Design the repeating sheet for one tooth of a servo motor's stator. Twelve teeth, 30° each, close to a ring and must locate each other. Each tooth is a pack 22.4 mm high that has to survive handling and winding without loose sheets. It holds 63 of these sheets and, on top, one end sheet of the same outline and thickness, a separate part with two 1.4 mm holes for interlocks on the tooth's centre line, at radii 20.2 and 23.2.

All sizes are from the motor's axis. The ring is shrunk into a 55.93 mm aluminium bore with 0.07 mm of interference; its outside seams are laser-welded, and no bead may touch that bore. A 35 mm bearing passes through the middle. A 2.5 mm dowel reaches in to radius 27.4 on one tooth's centre line. Plastic end caps locate with a 1.15 mm peg at radius 25.6.

Each tooth carries 72 turns, 0.45 mm over enamel, on 0.25 mm film, about 14 mm² of winding a side. The field alternates at up to 500 Hz, and peak torque puts 11 N on each tooth. We need 75.6 million sheets a year.

At 500 Hz, eddy currents call for thin sheet, so I take 0.35 mm M270-35A. At 75 million a year it comes from a progressive die.

The outline is a T from radius 17.6 to 28 mm: a 35.2 mm bore passes the bearing, and 56 mm gives the shrink fit. The tooth is 5 mm wide. Between shoe and yoke, 5.8 mm remains for film and wire. The shoe spans 22° of the 30°, which leaves a 2.5 mm slot opening at the bore.

One joint face has a round tongue of 0.55 mm radius, the other a groove 0.02 mm larger, so neighbours locate each other. A 0.3 mm radius groove at each outside seam keeps the weld bead below the bore. The outer notch, 2.55 mm wide and 0.8 mm deep, clears the dowel. A 1.3 mm hole takes the cap's peg.

Two half-sheared buttons, 1.4 mm across and 0.2 mm high, lock each sheet to the next, so the pack leaves the die whole. The last buttons sit in the end sheet's holes. That sheet has no buttons of its own, so it parts one pack from the next and leaves a flat face for the end cap.

The model, in build123d:

```python
"""Stator lamination."""

import math
from build123d import *

SHEET = 0.35
TEETH = 12
STATOR_R, STATOR_BORE_R = 28, 17.6  # the front bearing passes through the bore
TOOTH_W, SHOE_X, YOKE_X, SHOE_ANGLE = 5, 18.8, 24.6, 11
TONGUE_AT, TONGUE_R, SEAM_R = 26.6, 0.55, 0.3
YOKE_NOTCH = (0.8, 2.55)  # depth and width; the frame's dowel runs in one of them
PEG_X = 25.6
PEG_D = 1.3
TOOTH_LOCKS, TOOTH_LOCK_D, LOCK_H = (20.2, 23.2), 1.4, 0.2  # half-sheared interlocks
UP = (Align.CENTER, Align.CENTER, Align.MIN)


def tan(degrees):
    return math.tan(math.radians(degrees))


def polar(radius, degrees):
    return radius * math.cos(math.radians(degrees)), radius * math.sin(math.radians(degrees))


def polygon(corners, plane=Plane.XY):
    """A face through (x, y) corners; a third figure rounds the corner."""
    with BuildSketch(plane) as face:
        Polygon(*[c[:2] for c in corners], align=None)
        for x, y, radius in (c for c in corners if len(c) == 3):
            fillet(face.vertices().sort_by_distance((x, y, 0))[0], radius)
    return face.sketch


def tooth_outline():
    """One T: a tooth along x with its shoe and a twelfth of the yoke."""
    half = 180 / TEETH
    with BuildSketch() as tee:
        Circle(STATOR_R)
        Circle(STATOR_BORE_R, mode=Mode.SUBTRACT)
        flank = [polar(STATOR_BORE_R - 1, SHOE_ANGLE), (SHOE_X, SHOE_X * tan(SHOE_ANGLE), 0.2), (SHOE_X, TOOTH_W / 2, 0.3), (YOKE_X, TOOTH_W / 2, 0.3),
                 (YOKE_X, YOKE_X * tan(half)), polar(STATOR_R + 2, half)]
        add(polygon([(x, -y, *r) for x, y, *r in flank] + flank[::-1]), mode=Mode.INTERSECT)
        with Locations(polar(TONGUE_AT, half)):
            Circle(TONGUE_R)
        with Locations(polar(TONGUE_AT, -half)):
            Circle(TONGUE_R + 0.02, mode=Mode.SUBTRACT)
        with Locations(polar(STATOR_R, half), polar(STATOR_R, -half)):  # keeps the weld's bead under the seat
            Circle(SEAM_R, mode=Mode.SUBTRACT)
        with Locations((STATOR_R, 0)):  # for the winding machine's gripper and the frame's dowel
            RectangleRounded(2 * YOKE_NOTCH[0], YOKE_NOTCH[1], 0.2, mode=Mode.SUBTRACT)
        with Locations((PEG_X, 0)):
            Circle(PEG_D / 2, mode=Mode.SUBTRACT)
    return tee.sketch


with BuildPart() as lamination:
    extrude(tooth_outline(), SHEET)
    with Locations(*[(x, 0) for x in TOOTH_LOCKS]):
        Cylinder(TOOTH_LOCK_D / 2, SHEET + LOCK_H, align=UP)
        Cylinder(TOOTH_LOCK_D / 2, LOCK_H, align=UP, mode=Mode.SUBTRACT)

result = lamination.part
```
